Two-part filler comes in a twin cartridge that a plunger drive empties with 1,500 N, and this part holds the cartridge against that push. The cartridge lies level, with two 52 mm barrels one above the other, 56 mm apart. Its rear flange is 76 mm wide, 116 mm high and 3 mm thick, with two 4.5 mm holes 30 mm above the axis and 32 mm to each side. The axis runs 74 mm above a 30 mm wide aluminium tube. Two aluminium bars, 5 mm thick and 30 mm high, centred on the axis and 90 mm apart over their outsides, lead the push back to the drive. A gloved crew must change cartridges from above. We need 30 a year.

Changing from above decides the shape: a plate with a slot open at the top. The slot is 52.6 mm wide, so the barrels drop in with 0.3 mm to spare each side, and its round end stops the lower barrel at the right height.

The flange lies behind the plate and the drive pushes it forward, so the plate takes the 1,500 N by contact. Two M4 screws only keep the cartridge from lifting out.

The plate is 90 mm wide, flush with the outsides of the two bars, which are welded to its back. That leaves a prong of 18.7 mm on each side. The upper barrel's push bends each prong above the bars with 375 N x 13 mm = 4.9 N m, or 16 MPa at 10 mm thickness. Ten millimetres also gives the M4 threads enough depth.

Below the slot the plate narrows to the tube's 30 mm and is welded there. It is laser-cut 6061, finished in a drilling jig. The cartridge's flange sits between the bars with only 2 mm to spare each side, so even a 3 mm fillet weld there would keep it off the plate. The plate's rear edges are therefore milled to a 4 mm bevel at 45 degrees where the bars meet them, and the bars are welded through from the outside. Their ends stay square, and the innermost 1 mm of each seats on the plate's flat back. The weld's root is dressed to stand in by 1 mm at most, which keeps it clear of the flange.

The model, in CadQuery:

```python
"""Cartridge holder. The cartridge drops in from above, which is +y here; the origin lies on its axis, and its flange bears on z = 0."""

import cadquery as cq

TOOL_W = 30
TOOL_Z = -465
DOSER_Z = -391
CARTRIDGE_D = 52
CARTRIDGE_PITCH = 56
CARTRIDGE_SCREWS, HOLDER_T, HOLDER_HALF = [(-32, 30), (32, 30)], 10, 45
TIE_W, BEVEL = 30, 4  # the bars' height, and the groove for their welds, which are laid from outside to clear the flange

half = HOLDER_HALF
top = 58
t = HOLDER_T
slot = CARTRIDGE_D + 0.6
floor = -CARTRIDGE_PITCH / 2
screws = CARTRIDGE_SCREWS

foot = TOOL_Z - DOSER_Z
side = [(TOOL_W / 2, foot), (half, foot + 20), (half, top)]

opening = (
    cq.Workplane("XY")
    .center(0, top)
    .slot2D(2 * (top - floor) + slot, slot, 90)
    .extrude(t)
)
bevels = (
    cq.Workplane("XZ")
    .pushPoints([(-half, 0), (half, 0)])
    .polygon(4, 2 * BEVEL)
    .extrude(TIE_W / 2, both=True)
)

plate = (
    cq.Workplane("XY")
    .polyline(side + [(-x, y) for x, y in reversed(side)])
    .close()
    .extrude(t)
    .cut(opening)
    .edges("|Z")
    .edges(">Y")
    .fillet(5)
    .faces(">Z")
    .workplane(origin=(0, 0, t))
    .pushPoints(screws)
    .hole(4)
    .cut(bevels)  # bevels the rear edges where the bars meet them
)

result = plate
```
